- 20,000 a year, for the neck of a soft rubber suction cup (about 50 Shore A).
- The ring backs the neck from outside while a 14 mm bead is pressed through its 10.3 mm bore, and afterwards keeps the neck tight on an 11 mm spigot.
- Datum: the lower face of the groove it lies in. The groove is 3.7 mm high. Its curved floor is 25.1 mm across at mid-height and 26.1 mm at both ends.
- Above the groove is a solid rubber collar, 27 mm across and 3.8 mm high, with a small cone on its upper edge. The ring must go on over this collar, straight down, in one piece and either way up.
- Stay within 28 mm across.
- -20 to 90 °C, oil mist.

A closed hoop backs the neck evenly, but it has to pass a collar wider than its seat. The bore is therefore crowned: 26 mm at both faces, to start over the collar's cone, and 25 mm at mid-height, to sit in the groove. The collar gives 1 mm on the radius as the crown passes. Because the bore is the same from both ends, the ring can't go on upside down.

The outside is 27 mm, flush with the collar. That leaves a wall of about 1 mm at the crown and 0.5 mm at the faces. The 0.2 mm edge radii spare the rubber.

PA6 is stiff beside the rubber and stands oil. It is left unfilled because the crown has to stretch by 1/25, or 4 %, to come off the mould's core. The outside has 0.5° of draft.

The part in FreeCAD (millimetres):

```python
"""Neck ring."""

from math import cos, radians, sin, sqrt, tan

import FreeCAD as App
import Part
from FreeCAD import Vector

NECK_D = 27
NECK_RING_H = 3.7
NECK_RING_BORE = 25  # at the crown
NECK_RING_MOUTH = 26  # at both faces
NECK_RING_EDGE = 0.2
NECK_RING_DRAFT = 0.5


def rounding(start, centre, corner, end):
    """The arc that rounds this corner of the half section."""
    middle = centre + (corner - centre).normalize() * NECK_RING_EDGE
    return Part.Arc(start, middle, end).toShape()


draft = radians(NECK_RING_DRAFT)
lean = NECK_RING_H * tan(draft)
inner = [Vector(NECK_RING_MOUTH / 2, 0, NECK_RING_H), Vector(NECK_RING_MOUTH / 2, 0, 0)]
outer = [Vector(NECK_D / 2, 0, 0), Vector(NECK_D / 2 - lean, 0, NECK_RING_H)]

# the crowned bore is an arc through both mouths and the crown
crown = Vector(NECK_RING_BORE / 2, 0, NECK_RING_H / 2)
rise = (NECK_RING_MOUTH - NECK_RING_BORE) / 2
crown_r = ((NECK_RING_H / 2) ** 2 + rise**2) / (2 * rise)
crown_centre = crown + Vector(crown_r, 0, 0)

# centres of the edge roundings, in the order of the corners
low, high = NECK_RING_EDGE, NECK_RING_H - NECK_RING_EDGE
inner_x = crown_centre.x - sqrt((crown_r - NECK_RING_EDGE) ** 2 - (NECK_RING_H / 2 - NECK_RING_EDGE) ** 2)
inner_centres = [Vector(inner_x, 0, high), Vector(inner_x, 0, low)]
outer_centres = [
    Vector(NECK_D / 2 - z * tan(draft) - NECK_RING_EDGE / cos(draft), 0, z) for z in (low, high)
]

# where the roundings meet the bore, the outer wall and the two faces
bore = [crown_centre + (c - crown_centre) * (crown_r / (crown_r - NECK_RING_EDGE)) for c in inner_centres]
wall = [c + Vector(cos(draft), 0, sin(draft)) * NECK_RING_EDGE for c in outer_centres]
bottom = [Vector(inner_x, 0, 0), Vector(outer_centres[0].x, 0, 0)]
top = [Vector(outer_centres[1].x, 0, NECK_RING_H), Vector(inner_x, 0, NECK_RING_H)]

section = Part.Wire([
    Part.Arc(bore[0], crown, bore[1]).toShape(),
    rounding(bore[1], inner_centres[1], inner[1], bottom[0]),
    Part.LineSegment(bottom[0], bottom[1]).toShape(),
    rounding(bottom[1], outer_centres[0], outer[0], wall[0]),
    Part.LineSegment(wall[0], wall[1]).toShape(),
    rounding(wall[1], outer_centres[1], outer[1], top[0]),
    Part.LineSegment(top[0], top[1]).toShape(),
    rounding(top[1], inner_centres[0], inner[0], bore[0]),
])
ring = Part.Face(section).revolve(Vector(0, 0, 0), Vector(0, 0, 1), 360)

result = ring
Part.show(result)
```
